The operator lifts the robot's print unit out by hand and carries it to a sink. Design the handle. It stands on the unit's tray, a 10 mm plate, and should take 100 N upward.

Heights are from the tray's top, sideways distances from the centreline, x forward from the drive axle. M5 screws come up through the tray at x 35, 91 mm to each side. A circuit board lies between them, reaching 76 mm out and 28 mm high; outside them, filter blocks begin at 103 mm. An air tube passes just ahead, its near side at x 42. Tubes arch over the unit to a height of 85 mm, and they need something to be tied to. A hand must fit above them; a slack cable that crosses near the middle may be pushed aside.

It will be wet with ink and cleaner at times, and gripped with bare hands. Ten a year.

I need a tall arch that stands in a narrow gap. A single piece of 10 mm aluminium 6061, laser-cut, fits from x 30 to 40 and stays 2 mm behind the air tube. Tumbling takes the sharp edges off for the hand.

It is 200 mm wide with bars of 18 mm. The legs therefore stand between 82 and 100 mm out: 6 mm from the board, 3 mm from the filters. At 134 mm high, the underside of the grip is at 116, some 30 mm above the tubes. The shoulders are rounded 60 mm outside and 42 mm inside.

100 N in the middle of the grip gives at most 4.6 N m, or 8 MPa, so room and grip set the section, not strength. Each foot is tapped M5, 12 mm deep. A 3.5 mm hole through both legs, 72 mm up, takes the ties for the tubes.

The part in CadQuery (millimetres):

```python
"""Cassette handle. Lies flat: x across the robot, y up from the tray."""

from math import radians, tan
import cadquery as cq

pitch = {3: 0.5, 4: 0.7, 5: 0.8, 6: 1.0}
thread_depth = {"deck": 13, "bottom": 6.5, "rear": 11, "tie": 12, "rail": 10, "mount": 15, "axle": 15, "post": 14, "cassette": 11, "handle": 12, "leg": 12, "skid": 14}
sides = (-1, 1)  # right, left
tray_z = 156
cassette_t = 10
tray_top = tray_z + cassette_t
handle_w, handle_top, handle_bar, handle_r, handle_hole_z, handle_hole_d = 200, 300, 18, 60, 238, 3.5


def drilled_depth(d, depth):
    return depth + 3 * pitch[d]


def tapped(d, depth):
    """A blind tapped hole, from y = 0 up."""
    core, floor = (d - pitch[d]) / 2, drilled_depth(d, depth)
    return (
        cq.Workplane("XY")
        .polyline([(0, 0), (d / 2, 0), (d / 2, depth), (core, depth), (core, floor), (0, floor + core / tan(radians(59)))])
        .close()
        .revolve(360, (0, 0), (0, 1))
    )


handle_screws = [s * (handle_w - handle_bar) / 2 for s in sides]

height = handle_top - tray_top
opening = (
    cq.Workplane("XY")
    .box(handle_w - 2 * handle_bar, height - handle_bar, cassette_t, centered=(True, False, False))
    .edges("|Z and >Y")
    .fillet(handle_r - handle_bar)
)
handle = (
    cq.Workplane("XY")
    .box(handle_w, height, cassette_t, centered=(True, False, False))
    .edges("|Z and >Y")
    .fillet(handle_r)
    .cut(opening)
)
for x in handle_screws:
    handle = handle.cut(tapped(5, thread_depth["handle"]).translate((x, 0, cassette_t / 2)))

# for ties round the tubes
tie_hole = (
    cq.Workplane("YZ", origin=(0, handle_hole_z - tray_top, cassette_t / 2))
    .circle(handle_hole_d / 2)
    .extrude(handle_w, both=True)
)
handle = handle.cut(tie_hole)

result = handle
```
